An encoder's can rides on a motor shaft and must not turn with it, yet it wobbles by up to 0.1 mm across the shaft and floats slightly along it. This part links the can to the motor's end bell: from the shaft axis, the bell offers two opposite 9 mm bosses with M3 threads at 31 mm radius, and the can two opposite 6 mm pads with M2.5 threads at 19.7 mm, 36.6° further round; bosses and pads bear on opposite sides of the part, and a 12 mm shaft passes through its middle. The wobble may load the encoder with no more than 8 N, stiffness against turning must exceed 1000 N m/rad, there is room to 40 mm radius, and 6,000 are wanted a year.

Soft across the shaft and stiff about it means leaves that bend sideways but pull along their length. All of them fit in one flat blank of 0.4 mm 301 spring steel, holed and cut in one stroke.

A stiff web round a 14 mm hole is the middle link. Two parallel leaves join it to the bell's bosses, and two at right angles join it to the can's pads. Whichever way the can wobbles, at least one pair bends.

The leaves are 1.6 mm wide and about 23 and 26 mm free. A pair has a stiffness of 2 x 12EI/L³, or about 55 and 36 N/mm, so 0.1 mm loads the encoder with up to 5.5 N. The stress is about 3 x 193,000 x 1.6 x 0.1 / 22.6² = 180 MPa, modest for this steel. Being only 0.4 mm thick, the leaves also give along the shaft.

The turning stiffness is an estimated 1600 N m/rad, still to be tested.

The part in FreeCAD (millimetres):

```python
"""Encoder tether. Two leaves along x join a stiff web to the bell, and two along y join it to the can. Each pair bends one way and takes torque along its length."""

import math
import FreeCAD as App
import Part
from FreeCAD import Vector

M3_CLEAR = 3.4
BOSS_D = 9
TETHER_CIRCLE = 62
CAN_PAD_D = 6
TETHER_T, TETHER_HUB, TETHER_ID, TETHER_KNEE, TETHER_CORNER = 0.4, 28, 14, 7, 0.6
LEAF_W, LEAF_GAP, BELL_LEAF, CAN_LEAF, CAN_EYE_AT = 1.6, 1.6, 27, 18, -8  # each pair of leaves lies so far off the axis


def polar(r, angle):
    return Vector(r * math.cos(math.radians(angle)), r * math.sin(math.radians(angle)), 0)


BELL_EYE, CAN_EYE = Vector(-math.sqrt((TETHER_CIRCLE / 2) ** 2 - BELL_LEAF**2), BELL_LEAF, 0), Vector(CAN_LEAF, CAN_EYE_AT, 0)

x, y, hub = CAN_LEAF + LEAF_W / 2, BELL_LEAF + LEAF_W / 2, TETHER_HUB / 2
slit, knee = x - LEAF_W - LEAF_GAP, y - TETHER_KNEE

# where the leaves run into their round pads
can_y = CAN_EYE_AT + math.sqrt((CAN_PAD_D / 2) ** 2 - (LEAF_W / 2) ** 2)
bell_x = BELL_EYE.x + math.sqrt((BOSS_D / 2) ** 2 - (LEAF_W / 2) ** 2)
can_in, can_out = Vector(x - LEAF_W, can_y, 0), Vector(x, can_y, 0)
bell_out, bell_in = Vector(bell_x, y, 0), Vector(bell_x, y - LEAF_W, 0)

# the web's back edge aims at 130 degrees on the hub, and first meets the hub a little before that
web = Vector(x - TETHER_KNEE - LEAF_GAP, y - LEAF_W - LEAF_GAP, 0)
aim = polar(hub, 130)
along = (web - aim).normalize()
web_end = aim - along * (2 * aim.dot(along))
web_top = Vector(x - TETHER_KNEE - LEAF_GAP * LEAF_W / (LEAF_W + LEAF_GAP), y - LEAF_W, 0)

edges = Part.makePolygon([Vector(hub, 0, 0), Vector(slit, hub / 2, 0), Vector(slit, knee, 0), Vector(x - LEAF_W, knee, 0), can_in]).Edges
edges.append(Part.Arc(can_in, CAN_EYE - Vector(0, CAN_PAD_D / 2, 0), can_out).toShape())
edges += Part.makePolygon([can_out, Vector(x, y, 0), bell_out]).Edges
edges.append(Part.Arc(bell_out, BELL_EYE - Vector(BOSS_D / 2, 0, 0), bell_in).toShape())
edges += Part.makePolygon([bell_in, web_top, web, web_end]).Edges
edges.append(Part.Arc(web_end, polar(hub, 150), Vector(-hub, 0, 0)).toShape())
half = Part.Wire(edges)

# under 60 N/mm across the shaft in any direction, 1600 N m/rad about it
flat = Part.Wire([half, half.rotated(Vector(0, 0, 0), Vector(0, 0, 1), 180)])
tether = Part.Face(flat).extrude(Vector(0, 0, TETHER_T))
tether = tether.makeFillet(TETHER_CORNER, [e for e in tether.Edges if e.BoundBox.ZLength > TETHER_T / 2])

holes = [Part.makeCylinder(TETHER_ID / 2, TETHER_T + 2, Vector(0, 0, -1))]
for eye, hole in ((BELL_EYE, M3_CLEAR), (CAN_EYE, 2.7)):
    for side in (1, -1):
        holes.append(Part.makeCylinder(hole / 2, TETHER_T + 2, Vector(side * eye.x, side * eye.y, -1)))
tether = tether.cut(holes)

result = tether
Part.show(result)
```
